- One side of the box at a robot arm's elbow. It hangs the box on the elbow axle and holds two cross walls square.
- Datum: elbow axis; x to the rear, y up.
- Elbow bearing: 8 mm outside, 4 mm wide, with a 9.5 mm flange, 0.9 mm thick, that must lie outside. The upper arm moves 2 mm inside this part's inner face.
- Both walls have tabs 3 mm thick and 17 mm high, centred at y = 19, that reach 2.8 mm past the inner face: the front one from x = −20 to −17, the rear one from 25 to 28.
- An M3 screw for each wall comes in from outside, at (−15.1, 19) and (24, 19), with a 7 mm washer.
- Load: a 20 N knock inward, square to the plate, at (0, 19), and a roll drive that stalls at 0.92 N m.
- 500 a year.

Tabs carry the roll drive's torque and the screws only hold the box shut. The knock bends the plate between the walls, which stand 42 mm apart: 20 × 17 × 25 / 42 = 202 N mm, or 5.4 MPa in a section 25 mm wide and 3 mm thick. PVC yields at about 50 MPa, so a 3 mm plate is enough. The tabs end 0.2 mm below its outer face, and the washers clamp on the plate.

The slots are 3.2 × 17.2 mm with drilled corners, since a round cutter can't leave them square. Both screws run so close to their walls that a separate hole would leave a sliver of 0.2 mm or none. Each slot therefore opens into its screw hole.

The body runs from x = −24 to 32, which keeps almost 4 mm outside either slot. Its lower edge lies at y = 5.5, above the axis, so a lobe of 11 mm radius reaches down round the bearing and leaves 7 mm of material about it.

The plate is milled in one clamping, outside up. The seat is reamed to 7.94 mm for a press fit, with a small lead-in on the side where the bearing enters.

The model, in CadQuery:

```python
"""Elbow side."""

import math
import cadquery as cq

TUBE_RISE = 19  # elbow to the roll axis
PLATE = 3
M3_CLEAR = 3.2
TAB_PLAY = 0.2
PRESS = 0.06  # metal in reamed or finish-cut PVC
RELIEF_D, RELIEF_IN = 1.5, 0.5  # drilled corner relief at tabs and slots
SMALL_LEAD_IN = 0.3
SCREW_OFF = 1
PIVOT_BEARING = (3, 8, 4)  # F693ZZ
PIVOT_SEAT_D = PIVOT_BEARING[1] - PRESS
BOX_FRONT = -24
BOX_REAR = 32
BOX_TOP = 31
BOX_UNDER = 5.5
BOX_LOBE_R = 11
BOX_TAB = 17
WALL_X = -17
WALL_BOSS_H = 6.8
WALL_T = PLATE + WALL_BOSS_H
MOUNT_X = 28
BOX_SCREW_X = (WALL_X - PLATE + WALL_T / 2, MOUNT_X - PLATE - SCREW_OFF)


def outline(*corners):
    """A polygon through (x, y, corner radius)."""
    points = [c[:2] for c in corners]
    sketch = cq.Sketch().polygon(points + points[:1])
    for x, y, radius in corners:
        if radius:
            sketch = sketch.vertices(cq.selectors.NearestToPointSelector((x, y, 0))).fillet(radius).reset()
    return sketch


def belt(*circles):
    """The outline that a belt takes round circles (x, y, radius), listed anticlockwise."""
    normals = []
    for (x0, y0, r0), (x1, y1, r1) in zip(circles, circles[1:] + circles[:1]):
        normals.append(math.atan2(y1 - y0, x1 - x0) - math.acos((r0 - r1) / math.hypot(x1 - x0, y1 - y0)))
    rim = lambda c, a: (c[0] + c[2] * math.cos(a), c[1] + c[2] * math.sin(a))
    path = cq.Workplane("XY").moveTo(*rim(circles[0], normals[-1]))
    for k, circle in enumerate(circles):
        on, off = normals[k - 1], normals[k]
        if k:
            path = path.lineTo(*rim(circle, on))
        path = path.threePointArc(rim(circle, on + (off - on) % math.tau / 2), rim(circle, off))
    return path.close()


def tab_slot(rear, height, length, screw):
    """An upright slot for a tab, with relieved corners; rear is the tab's rear face. A cross screw beside it has a notch."""
    middle = rear - PLATE / 2
    return (
        cq.Workplane("XY", origin=(middle, height, 0))
        .rect(PLATE + TAB_PLAY, length + TAB_PLAY)
        .extrude(PLATE)
        .rarray(PLATE + TAB_PLAY - 2 * RELIEF_IN, length + TAB_PLAY - 2 * RELIEF_IN, 2, 2)
        .circle(RELIEF_D / 2)
        .extrude(PLATE)
        .moveTo(screw - middle, 0)
        .circle(M3_CLEAR / 2)
        .extrude(PLATE)
        .moveTo((screw - middle) / 2, 0)
        .rect(abs(screw - middle), M3_CLEAR)
        .extrude(PLATE)
    )


side = outline(
    (BOX_FRONT, BOX_UNDER + 1, 1), (BOX_FRONT + 2.5, BOX_UNDER, 0), (MOUNT_X - 4, BOX_UNDER, 2), (MOUNT_X - 2, BOX_UNDER - 1.5, 1), (BOX_REAR, BOX_UNDER - 1.5, 1.5),
    (BOX_REAR, BOX_TOP + 2, 2), (MOUNT_X - 3, BOX_TOP + 2, 1.5), (MOUNT_X - 5.5, BOX_TOP, 2), (WALL_X + 2, BOX_TOP, 2), (WALL_X, BOX_TOP + 1, 1),
    (WALL_X - PLATE, BOX_TOP + 1, 0), (WALL_X - PLATE - 1.5, BOX_TOP, 0), (BOX_FRONT, BOX_TOP, 1),
)
lobe = belt((0, 0, BOX_LOBE_R), (WALL_X, BOX_UNDER + 4, 5), (-7, -3.5, 7)).extrude(PLATE)

plate = (
    cq.Workplane("XY")
    .placeSketch(side)
    .extrude(PLATE)
    .union(lobe)
    .edges("|Z")
    .edges(cq.selectors.NearestToPointSelector((BOX_LOBE_R, BOX_UNDER, PLATE / 2)))
    .fillet(1.5)
)
for x, screw in zip((WALL_X, MOUNT_X), BOX_SCREW_X):
    plate = plate.cut(tab_slot(x, TUBE_RISE, BOX_TAB, screw))

# the bearing goes in from outside
result = (
    plate.faces(">Z")
    .workplane(origin=(0, 0, PLATE))
    .cskHole(PIVOT_SEAT_D, PIVOT_SEAT_D + 2 * SMALL_LEAD_IN, 90)
)
```
